- One of a pair on the sides of a lifting boom; together they form the tail that a cylinder pulls.
- Datum: boom pivot, x forward along the boom.
- Boom: 80 mm square tube, 3 mm wall, from x = −45 to 1,045; bending 1.65 kN m at the pivot, falling to nothing at x = 1,000.
- Pivot boss through both: 49.8 mm across.
- x = −240: ball bearing, 42 mm outside, 12 mm wide; its retainer has four M4 screws on a 51 mm circle and seats 51 mm from the boom's middle.
- x = −160: stop trunnion, 19.9 mm across.
- Cylinder pull: 6.9 kN on the pair.
- Fork cheeks: 68 mm from the boom's middle.
- 80 a year.

Behind the pivot the boom's tube soon ends, so the two plates carry the cylinder alone. Each takes 3.45 kN at 240 mm, or 830 N m. At 84 mm deep and 12 mm thick, S235 sees about 75 MPa beside the 50.2 mm boss hole, even without help from the tube.

Forward, the plate runs to x = 465. There the boom's moment has fallen to 0.88 kN m, which the bare tube takes at 41 MPa. The last 125 mm taper to a 46 mm blunt nose, so stiffness doesn't end in one step.

The plate is laser-cut. Welding to the boom distorts it, so the bearing seat is reamed afterwards in line with its fellow's. So is the 20 mm trunnion hole, which is cut undersize: a laser can't be trusted to hold its 0.1 mm of play through 12 mm of steel. The retainer's seat is also spot-faced 63 mm across at 51 mm from the boom's middle, which takes 1 mm off the plate.

CAD program (CadQuery, mm):

```python
"""Tail plate."""

import cadquery as cq

TAIL_BEARING = (20, 42, 12)
TAIL_GRIP = 0.01
TAIL_BORE = TAIL_BEARING[1] - TAIL_GRIP
TAIL = 240
ARM_W = 80
BOSS_D = 50
TAIL_T = 12
TAIL_NOSE = 465
SWIVEL_AT = 160
RETAINER_PCD = 51
TAIL_H, TAIL_TAPER, TAIL_TIP = 84, 125, 46
TAIL_FACE = 51
TAIL_FACE_D = 63
TRUNNION_D = 20

h, knee, tip = TAIL_H / 2, TAIL_NOSE - TAIL_TAPER, TAIL_TIP / 2

plate = (
    cq.Workplane("XY")
    .moveTo(-TAIL, -h)
    .lineTo(knee, -h)
    .lineTo(TAIL_NOSE, -tip)
    .lineTo(TAIL_NOSE, tip)
    .lineTo(knee, h)
    .lineTo(-TAIL, h)
    .threePointArc((-TAIL - h, 0), (-TAIL, -h))
    .close()
    .extrude(TAIL_T)
)
plate = plate.edges(cq.selectors.BoxSelector((knee - 1, -h - 1, -1), (knee + 1, h + 1, TAIL_T + 1))).fillet(40)
plate = plate.edges("|Z and >X").fillet(4)

result = (
    plate.faces(">Z")
    .workplane(origin=(-TAIL, 0, 0))
    .hole(TAIL_FACE_D, TAIL_T - (TAIL_FACE - ARM_W / 2))
    .faces(">Z")
    .workplane(origin=(0, 0, 0))
    .hole(BOSS_D + 0.2)
    .faces(">Z")
    .workplane(origin=(-TAIL, 0, 0))
    .hole(TAIL_BORE)
    .faces(">Z")
    .workplane(origin=(-TAIL, 0, 0))
    .polarArray(RETAINER_PCD / 2, 45, 360, 4)
    .hole(4)
    .faces(">Z")
    .workplane(origin=(-SWIVEL_AT, 0, 0))
    .hole(TRUNNION_D)
)
```
